A door-opening arm folds up behind a wheelchair's backrest. Its forearm then needs a cushioned stop on the upper arm, which also ends the elbow's travel.

Datum: upper arm's axis; X toward the forearm, Y up, Z along the upper arm.

- Upper arm: aluminium tube, 32 mm outside, with no holes allowed here. The tube is free to slide into the part before its end is fitted.
- Forearm: 32 mm tube, its axis at X = 87, crossing the upper arm's direction at 23°.
- Between them goes a rubber pad, 10 mm in diameter and 3 mm thick. The centre of its seat lies at X = 87, Y = 17.7, and the seat tilts 23° toward +Z.
- Worst load: the elbow's motor driving into the stop with 20 N m, 90 mm from its axis, which is 222 N.
- Indoors; one a year.

The pad lies far to one side of the tube and on a slant, and only one part is needed. Printing in nylon powder gives that shape without tooling, so I choose PA12.

As the tube may not be drilled, a closed ring is bonded round it. The bore is 32.3 mm, which leaves a film for the adhesive, and the ring is 18 mm long. The load stands square to the slanted seat, so 222 × cos 23° = 204 N of it acts down and 222 × sin 23° = 87 N along the tube. The first twists the ring with 204 × 0.087 = 17.7 N m. Over the bonded surface that is 17,700 / (π × 32 × 18 × 16) = 0.6 MPa of shear. The second rocks the ring with 87 × 0.087 = 7.6 N m, which gives 7,600 / (π × 16² × 18) = 0.5 MPa at right angles to that, so 0.8 MPa together.

A tapered arm reaches out to X = 97. Just outside the ring it is 23 mm deep and 18 mm wide, and there the two forces bend it down and sideways: 204 × 67 / 1,600 + 87 × 67 / 1,240 = 13 MPa, well within PA12's strength. At the end its top is cut off at the forearm's 23° slant, so the pad beds flat and the tube presses squarely on it.

CAD program (CadQuery, mm):

```python
"""Forearm rest. Bonded on the upper arm, whose tube runs along Z; the folded forearm lies on its rubber pad"""

import math
import cadquery as cq


def sin(degrees):
    return math.sin(math.radians(degrees))


def cos(degrees):
    return math.cos(math.radians(degrees))


def polar(radius, degrees, centre=(0, 0)):
    return (centre[0] + radius * cos(degrees), centre[1] + radius * sin(degrees))


LARGE_H = 45
FOREARM_REST_AT, FOREARM_REST_W, RUBBER_FOOT = 90, 18, (10, 3)  # from the elbow along the forearm
ARM_TUBE_D = 32
UPPER_ARM_DIP = 4
FOREARM_RISE = 27
KNUCKLE_H = 42
SOCKET_D = 40
FOREARM_OFFSET = KNUCKLE_H + LARGE_H
ELBOW_FOLD, PAD_BELOW = FOREARM_RISE - UPPER_ARM_DIP, ARM_TUBE_D / 2 + RUBBER_FOOT[1]
PAD_UP = polar(-PAD_BELOW, 90 + ELBOW_FOLD, polar(FOREARM_REST_AT, ELBOW_FOLD))[1]
PAD_SEAT = cq.Plane(origin=(FOREARM_OFFSET, PAD_UP, 0), xDir=(1, 0, 0), normal=(0, cos(ELBOW_FOLD), sin(ELBOW_FOLD)))

end = FOREARM_OFFSET + RUBBER_FOOT[0]
socket = cq.Workplane("XY").circle(SOCKET_D / 2).extrude(FOREARM_REST_W / 2, both=True)
arm = (
    cq.Workplane("XY")
    .polyline([(0, -10), (end, PAD_UP - 14), (end, PAD_UP + 4), (end - 2 * RUBBER_FOOT[0], PAD_UP + 4), (0, 14)])
    .close()
    .extrude(FOREARM_REST_W / 2, both=True)
)
bore = cq.Workplane("XY").circle(ARM_TUBE_D / 2 + 0.15).extrude(FOREARM_REST_W, both=True)
pad_cut = cq.Workplane(PAD_SEAT).box(SOCKET_D, SOCKET_D, SOCKET_D, centered=(True, True, False))

result = socket.union(arm).cut(bore).cut(pad_cut)
```
